Between a robot's cast elbow housing and the round cap over its motor, something has to keep out overspray and dust. The housing ends in a flat machined lip, 146 mm inside and 173 mm outside. The cap is a thin casting 172 mm across, with a rim wall only 4.5 mm thick between its screws. Just four M5 screws pull it down, at 90° on a 159 mm circle, and the joint should close to 1 mm. There is no pressure across it, and the cap comes off for service. One is needed for each of 300 robots a year.

Four screws on a 159 mm circle stand 125 mm apart along the rim. Solid rubber would need a high force all the way round, and the thin cap would lift between its screws. Closed-cell sponge seals at a low pressure and soaks up nothing, so I cut the ring from 1.5 mm sponge sheet. At the 1 mm joint it is squeezed by a third.

The ring is 171 mm outside, half a millimetre inside the cap's edge all round, so that it doesn't show when squeezed. Inside it follows the housing's lip at 146 mm, not the cap's narrower rim. That makes it 12.5 mm wide, enough for a closed hole round each screw and its washer.

Sponge alone doesn't stop the joint at 1 mm: tight screws crush it far past a third, and screws left slack enough to spare it can work loose as the arm moves. So the four holes are 9 mm, not the 5.5 mm that an M5 screw needs, and a steel washer 5.3 mm inside, 9 mm outside and 1 mm thick sits in each, round the screw. The washers meet the lip and the cap, set the gap and take the screws' force. That leaves 2 mm of sponge on the inner side of each hole and 1.5 mm on the outer, where a 5.5 mm hole would leave more than 3 mm, so the ring needs more care when it is handled. To fit it, the screws are put through the cap first: they stand 9 mm out of its 7 mm flange, and carry the washers and the ring to the housing.

The part in CadQuery (millimetres):

```python
"""Elbow cap gasket."""

import math
import cadquery as cq

SPONGE_FREE = 1.5  # closed-cell sponge under the covers that have few screws, as cut
CAP3_R = 86
CAP3_POCKETS, CAP3_SCREW_R, CAP3_POCKET = (0, 90, 180, 270), 79.5, (17, 73)
STOP_WASHER = (5.3, 9, 1)  # steel, round each screw in the sponge, to stop the joint at 1 mm: bore, outside, thickness


def polar(r, angles):
    return [(r * math.cos(math.radians(a)), r * math.sin(math.radians(a))) for a in angles]


thickness = SPONGE_FREE

result = (
    cq.Workplane("XY")
    .circle(CAP3_R - 0.5)
    .circle(CAP3_POCKET[1])
    .pushPoints(polar(CAP3_SCREW_R, CAP3_POCKETS))
    .circle(STOP_WASHER[1] / 2)  # the holes take the washers
    .extrude(thickness)
)
```
